Four small catches hold a camera payload's plate flush in an aircraft's belly. We need 800 a year. A crew member turns each by a quarter turn, without tools, and it must stay put in flight.

Take the pivot as the origin, x towards the plate. The pivot is a 4 mm bush. The plate's edge runs across at x 5. A sprung 3 mm ball presses from below at (−7, 0), and a fixed 3 mm stop pin stands at (−5.5, 5.5). A curved spring washer, 9 mm across, sits on top and gives 30 N when squeezed to 0.7 mm. From the belly's face to the underside of the washer's seat there is 2.7 mm.

The payload weighs 2.5 kg and sees 5.7 g at worst, 35 N on each catch. Rain and grit are normal.

A flat bar does all of this, so I cut it by laser from 1.9 mm aluminium 6061-T6, deburr it and anodise it against rain and wear. With the spring at 0.7 mm this leaves 0.1 mm of float in the 2.7 mm.

At 35 N the spring gives further and the plate drops by some tenths.

The bar is 8 mm wide and reaches from x −10 to 14.5, so it laps the plate by 9.5 mm. Half its width is 4 mm, exactly the distance from the pivot to the near side of the stop pin. So the pin stops the tail when shut and the long end when open. Open, the bar clears the plate's edge by 1 mm.

A 2.2 mm hole at x −7 catches the ball when shut. Beside the 4.3 mm pivot hole 3.7 × 1.9 mm remains; with 35 N at the very tip the stress is 35 × 14.5 / 2.23 = 228 MPa, below the yield of about 275 MPa.

The part in OpenSCAD (millimetres):

```openscad
// Turn button. Shut, its tail lies against the frame's stop, with the plunger's ball in its detent.

$fn = 96;

BUTTON_T = 1.9;
BUTTON_X = [-10, 14.5];
BUTTON_W = 8;
DETENT_D = 2.2;
BUTTON_DETENT = [-7, 0];
BUSH_D = 4;

module outline() {
    hull()
        for (x = [BUTTON_X[0] + BUTTON_W / 2, BUTTON_X[1] - BUTTON_W / 2])
            translate([x, 0])
                circle(d = BUTTON_W);
}

// A plate about z = 0, with its openings.
linear_extrude(height = BUTTON_T, center = true)
    difference() {
        outline();
        circle(d = BUSH_D + 0.3);
        translate(BUTTON_DETENT)
            circle(d = DETENT_D);
    }
```
